Small spindle for a position sensor, 1,500 a year. It carries a gear wheel and a magnet, and turns in a single bearing. Take the wheel's outer face as height 0, counting toward the bearing.

The wheel is acetal, 1.3 mm wide, with a plain 3.5 mm bore, and must not work its way off. The bearing is 2 × 5 × 2.3 mm and fills heights 1.5 to 3.8; its inner ring is 2.8 mm across, and nothing that turns may touch the rest. The magnet is a 2 × 1 mm disc, magnetised across. It faces a sensor on a circuit board whose surface lies at -1.7.

There is no load to speak of, at up to 3,000 rpm. The magnet is weak, so its surroundings must not draw its field away.

Brass leaves the magnet's field alone and turns cleanly at this size. Stub, collar and wheel seat are cut in one chucking, so wheel and bearing run true to each other.

The seat is 3.56 mm, 0.06 mm over the wheel's bore, which the acetal takes up. A 4.4 mm head, 0.3 mm thick, stops the wheel on the sensor's side, and the bearing would stop it on the other if the grip ever let go.

Between wheel and bearing a 2.7 mm collar, 0.2 mm high, rests on the inner ring alone and keeps the wheel off the rest. The stub is 2.005 mm, a very light press that retaining compound can back up, so the tiny bearing isn't strained. It is as long as the bearing, with a chamfered end.

The magnet's pocket, 2.05 mm across and 1 mm deep, is sunk through the head. The magnet sits flush, as near the sensor as the head allows.

The part in build123d (millimetres):

```python
"""Encoder arbor."""

from build123d import *

SEAT = 0.01  # interference where a thin ring or hub bears no more; retaining compound helps it
EDGE, LEAD_IN = 0.2, 0.3  # broken edges; chamfers that guide a part in
ENCODER_BEARING = (2, 5, 2.3)  # 682ZZ
POCKET_TOP = 7.4
ENCODER_W = 1.6
ENCODER_WHEEL_W = 1.3
ENCODER_CLEAR = 0.3
ARBOR_HEAD_D, ARBOR_HEAD_H, ARBOR_SEAT_D, ARBOR_GRIP, ARBOR_COLLAR_D, ARBOR_COLLAR_H = 4.4, 0.3, 3.5, 0.06, 2.7, 0.2
WHEEL_MAGNET = (2, 1)
WHEEL_POCKET_D = 2.05
Z_ENCODER = POCKET_TOP - ENCODER_CLEAR - ENCODER_W
Z_ENCODER_BEARING = Z_ENCODER + ENCODER_WHEEL_W + ARBOR_COLLAR_H
ARBOR_STUB_AT = Z_ENCODER_BEARING - Z_ENCODER
ARBOR_L = ARBOR_STUB_AT + ENCODER_BEARING[2]


def half_section(*corners):
    """The half section of a round piece; a corner is (diameter, z) or (diameter, z, chamfer)."""
    with BuildSketch() as section:
        with BuildLine():
            Polyline([(d / 2, z) for d, z, *_ in corners], close=True)
        make_face()
        for d, z, *size in corners:
            if size:
                chamfer(section.vertices().sort_by_distance((d / 2, z, 0))[0], size[0])
    return Plane.XZ * section.sketch


def arbor_profile():
    """From the stub's end to the head."""
    stub_d, seat_d = ENCODER_BEARING[0] + SEAT / 2, ARBOR_SEAT_D + ARBOR_GRIP
    return [(stub_d, ARBOR_L, LEAD_IN), (stub_d, ARBOR_STUB_AT), (ARBOR_COLLAR_D, ARBOR_STUB_AT), (ARBOR_COLLAR_D, ENCODER_WHEEL_W), (seat_d, ENCODER_WHEEL_W, EDGE),
            (seat_d, 0), (ARBOR_HEAD_D, 0)]


with BuildPart() as arbor:
    revolve(half_section((0, ARBOR_L), *arbor_profile(), (ARBOR_HEAD_D, -ARBOR_HEAD_H), (0, -ARBOR_HEAD_H)), Axis.Z)
    with Locations((0, 0, -ARBOR_HEAD_H)):
        Hole(WHEEL_POCKET_D / 2, WHEEL_MAGNET[1])

result = arbor.part
```
